- Turns two small lamps into two evenly lit round eyes, at least 12 mm across, behind a smoked visor.
- Datum: front face of the lamp board, midway between the lamps, at their height.
- Lamps: 3 mm LEDs at 12.5 mm to each side, 5.2 mm tall, each with a flange 3.8 mm across and 1 mm high on the board.
- Visor's inner face, ahead of the board: about 17.6 mm at 5.5 mm from the middle, 16.6 mm at the lamps, 13.6 mm at 19 mm out. Don't press on it.
- Sockets and wires fill the middle, 9.5 mm to each side and 10 mm deep.
- It goes on from the front before the face is closed, and must stay on by itself.
- Load: its own weight and the jolts of a dropped toy.
- Quantity: 200,000 a year.

Natural polypropylene is milky, so it spreads the light without a pigment, and it bends without cracking. That lets the part hang on the lamps alone: three ribs round each lamp, above, below and outside it, run from the disc to the board and reach 0.15 mm inside the edge of the 3.8 mm flange. A plain tube with 0.04 mm of interference would be too fine a grip: its bore and the flange can each vary by 0.05 mm or more, so some diffusers would sit loose and drop off before the face is closed. The upper and lower rib together have 0.3 mm to spring, which takes up that spread. Each rib presses with about 0.3 N, so by friction the six hold about 0.4 N, and the part weighs less than 0.01 N. A hard jolt can overcome that, but once the face is closed the visor stops the part after 0.15 mm, well before the ribs leave the 1 mm high flanges.

The ribs end in discs about 13.4 mm across and 1.15 mm thick. The discs follow the visor's curve 0.15 mm behind it, so the eyes look as if they lie in the visor, yet nothing presses on it.

A strip about 4.4 mm high joins the discs along the visor, ahead of the sockets and wires. It makes one moulding of the pair and keeps the discs upright. The mould opens front to back: the cavity forms the discs, the core forms the ribs, and no slide is needed.

The ribs also leave the lamps open. A tube's bore would be only 3.5 mm wide where it meets the disc, so each eye would show a bright spot of that size, and the rest of its 12 mm would get only what leaks through the tube's wall. The ribs stand edge-on to the lamp, 3 mm deep and 0.7 mm thick at the board, and thicken to 0.95 mm at the disc so that they come off the core. The lamp is 3 mm wide, so it shines past both sides of them. A 0.4 mm chamfer at the board's end leads them over the flange.

The open lamps also light the strip, which would join the eyes by a bright bar, so its front is printed black between the discs, in an ink made for polypropylene. The lamps' designer is asked for a half angle of at least 40 degrees, as the discs' outer edges lie that far off their axes. There a lamp gives half as much light as straight ahead, at about the same distance. Each eye so fades smoothly to about half the light at its rim, which looks about 80% as bright, as sight follows roughly the cube root.

CAD program (CadQuery, mm):

```python
"""Diffuser. Two milky discs that lie behind the visor, on ribs that grip the eye lamps' flanges.

x runs to the rear and z up. The origin lies 1 mm behind the brief's datum and 63.3 mm below it.
"""

from math import cos, radians, sin, sqrt, tan
import cadquery as cq

DRAFT = 1
GRIP = 0.15  # how far the ribs reach inside the edge of the lamps' flanges
RIB_T, RIB_DEPTH, RIB_LEAD, RIB_DRAFT = 0.7, 3, 0.4, 0.5  # thickness and depth at the board, chamfer that leads over the flange, draft
HEAD_HALF, HEAD_BOTTOM, HEAD_MID, HEAD_TOP = 26.5, 40.8, 59.5, 85.9
HEAD_FULL = (3.1, 2.5)  # fullness from the front, below and above the widest line: 2 is an ellipse
HEAD_ENDS = {-1: (20.7, 62, 2.8, (2.8, 3.2)), 1: (30, 60, 2.4, (1.7, 1.8))}  # face, back: depth, its height, fullness in plan and from the side
VISOR_IN = 2
EYE_Y, EYE_Z, EYE_D = 12.5, 63.3, 13
BOARD_T = 1
LAMP_BOARD_X = 0
LED_FLANGE = 3.8
SIDES = (-1, 1)


def rib(at, way):
    """A rib that stands edge-on to a lamp, on the side given by way (y, z), and narrows toward the board."""
    (x, y, z), (u, v), rows = at, way, []
    for ahead, lead in ((0, RIB_LEAD), (RIB_LEAD, 0), (19, 0)):
        more = ahead * tan(radians(RIB_DRAFT))
        near, far, half = LED_FLANGE / 2 - GRIP + lead - more, LED_FLANGE / 2 - GRIP + RIB_DEPTH + more, RIB_T / 2 + more
        points = [cq.Vector(x - ahead, y + u * r - v * t, z + v * r + u * t) for r, t in ((near, -half), (far, -half), (far, half), (near, half))]
        rows.append(cq.Wire.makePolygon(points, close=True))
    return cq.Solid.makeLoft(rows, True)


def squircle(angle, full):
    c, s = cos(radians(angle)), sin(radians(angle))
    r = (abs(c) ** full + abs(s) ** full) ** (-1 / full)
    return r * c, r * s


def helmet(side, inset=0.0):
    """The face (-1) or back (1) of the helmet as a solid, lofted through level sections; it runs a little past the seam."""
    depth, widest, full, ends = HEAD_ENDS[side]
    limits, rows = (HEAD_BOTTOM + inset, HEAD_TOP - inset), []
    for angle in range(-77, 78, 7):
        wide, high = squircle(angle, HEAD_FULL[angle > 0])
        z = HEAD_MID + high * abs(limits[angle > 0] - HEAD_MID)
        power = ends[z > widest]
        reach = (depth - inset) * (1 - ((z - widest) / (limits[z > widest] - widest)) ** power) ** (1 / power)
        points = [cq.Vector(side * reach * u, (HEAD_HALF - inset) * wide * v, z) for u, v in (squircle(a, full) for a in range(-105, 106, 15))]
        rows.append(cq.Wire.assembleEdges([cq.Edge.makeSpline(points, parameters=list(range(len(points)))), cq.Edge.makeLine(points[-1], points[0])]))
    return cq.Solid.makeLoft(rows)


foot = LAMP_BOARD_X - BOARD_T


def outline(ahead):
    """The outline of both discs and the strip, drawn in by the draft at a distance ahead of the board."""
    less = ahead * tan(radians(DRAFT))
    r, half = EYE_D / 2 + 0.5 - less, 5 / 2 - less
    y = EYE_Y - sqrt(r**2 - half**2)  # where the strip meets the discs
    return (
        cq.Workplane("YZ", origin=(foot - ahead, 0, EYE_Z))
        .moveTo(-y, -half)
        .lineTo(y, -half)
        .threePointArc((EYE_Y + r, 0), (y, half))
        .lineTo(-y, half)  # the strip, whose front is printed black between the discs
        .threePointArc((-EYE_Y - r, 0), (-y, -half))
        .close()
        .val()
    )


room = cq.Workplane(obj=helmet(-1, VISOR_IN + 1.3))
for s in SIDES:
    for way in ((0, 1), (0, -1), (s, 0)):  # above, below and outside each lamp; the sockets lie inside
        room = room.cut(rib((foot, s * EYE_Y, EYE_Z), way))

diffuser = (
    cq.Workplane(obj=cq.Solid.makeLoft([outline(0), outline(19)]))
    .intersect(cq.Workplane(obj=helmet(-1, VISOR_IN + 0.15)))
    .cut(room)
)

result = diffuser
```
